- Holds the shaft seal where a tilting drum's stainless trunnion leaves a wet cooking bay.
- The trunnion is 45 mm in diameter and turns up to 210° at 30°/s. It may sit up to 1.5 mm off the centre of the frame's hole.
- Datum: outer face of the bearing plate, which is 15 mm thick with a 72 mm hole.
- The bay wall, with a 50 mm hole, lies 18 mm inboard of the datum. A sponge ring 69 mm across, 6 mm thick when free, seals against it and should be squeezed to 4 mm.
- The bearing housing bolts to the datum face. Its back has a hollow 109 mm across and 5.6 mm deep.
- Seal: 45 x 62 x 8 mm.
- Steam, grease and wash water on the bay side. 600 a year.

A seal fixed to the frame would run off centre by whatever the trunnion is out. So the collar floats and the trunnion centres it: its bore is 45.2 mm, and its 69 mm neck has 1.5 mm of room all round in the plate's hole. Acetal slides on the stainless shaft without grease, at only 0.012 m/s.

The neck reaches 14 mm in from the datum, which squeezes the sponge to 4 mm. A flange 100 mm across and 4.5 mm thick lies in the bearing housing's hollow with 1.1 mm of play. Plate and housing trap it there, so it needs no screws and can move sideways, and the sponge holds it against the hollow's floor. The play is there because the hollow is cast and can easily be 0.5 mm shallower: a flange of 5.5 mm would then be clamped, and the housing would stand 0.4 mm off the plate. This one still has 0.6 mm of play in such a hollow, and the sponge is squeezed to 3.6 mm. The whole collar is 19.5 mm long.

The seal presses into a 62 mm seat behind a 3 mm lip, with 3.5 mm of wall round it. Everything is round, so it is turned from a slice of bar.

CAD program (FreeCAD, mm):

```python
"""Splash collar. Holds the lip seal behind the bay wall. It floats in the bearing plate and centres itself on the trunnion; its flange lies in the hollow back of the bearing. z = 0 is the neck's inboard end, against the sponge, and z points outboard; the datum, the bearing plate's outer face, is at z = 14"""

import FreeCAD as App
import Part
from FreeCAD import Vector

SKIN = 1  # cabinet sheet
BAY = 286
WALL = BAY + SKIN  # cabinet side of the bay walls
PLATE_T = 15
PLATE_X = 290
UNIT_X = PLATE_X + PLATE_T
UNIT_HOLLOW = 5.6
TRUNNION_D = 45
COLLAR_D = 69
COLLAR_PLAY = 0.2
COLLAR_FLANGE = 100
COLLAR_FLANGE_T = 4.5  # leaves play in the bearing's hollow, whose cast depth varies
COLLAR_LIP = 3
TRUNNION_SEAL = (45, 62, 8)
SPONGE_SQUEEZED = 4


def half_section(*corners):
    """Corners (radius, z) of a turned piece, to be revolved about z."""
    points = [Vector(r, 0, z) for r, z in corners]
    return Part.Face(Part.makePolygon(points + points[:1]))


COLLAR_NECK = UNIT_X - WALL - SPONGE_SQUEEZED
COLLAR_LENGTH = COLLAR_NECK + UNIT_HOLLOW - 0.1
COLLAR_BORE = TRUNNION_D + COLLAR_PLAY
COLLAR_STEP = COLLAR_LENGTH - COLLAR_FLANGE_T  # the flange's inboard face, clear of the bearing plate
COLLAR_OUTSIDE = [(COLLAR_D / 2 - 1, 0), (COLLAR_D / 2, 1), (COLLAR_D / 2, COLLAR_STEP), (COLLAR_FLANGE / 2, COLLAR_STEP), (COLLAR_FLANGE / 2, COLLAR_LENGTH)]
COLLAR_INSIDE = [(TRUNNION_SEAL[1] / 2 + 1, COLLAR_LENGTH), (TRUNNION_SEAL[1] / 2, COLLAR_LENGTH - 1), (TRUNNION_SEAL[1] / 2, COLLAR_LIP), (COLLAR_BORE / 2, COLLAR_LIP), (COLLAR_BORE / 2, 0)]

collar = half_section(*COLLAR_OUTSIDE, *COLLAR_INSIDE).revolve(Vector(0, 0, 0), Vector(0, 0, 1), 360)

result = collar
Part.show(result)
```
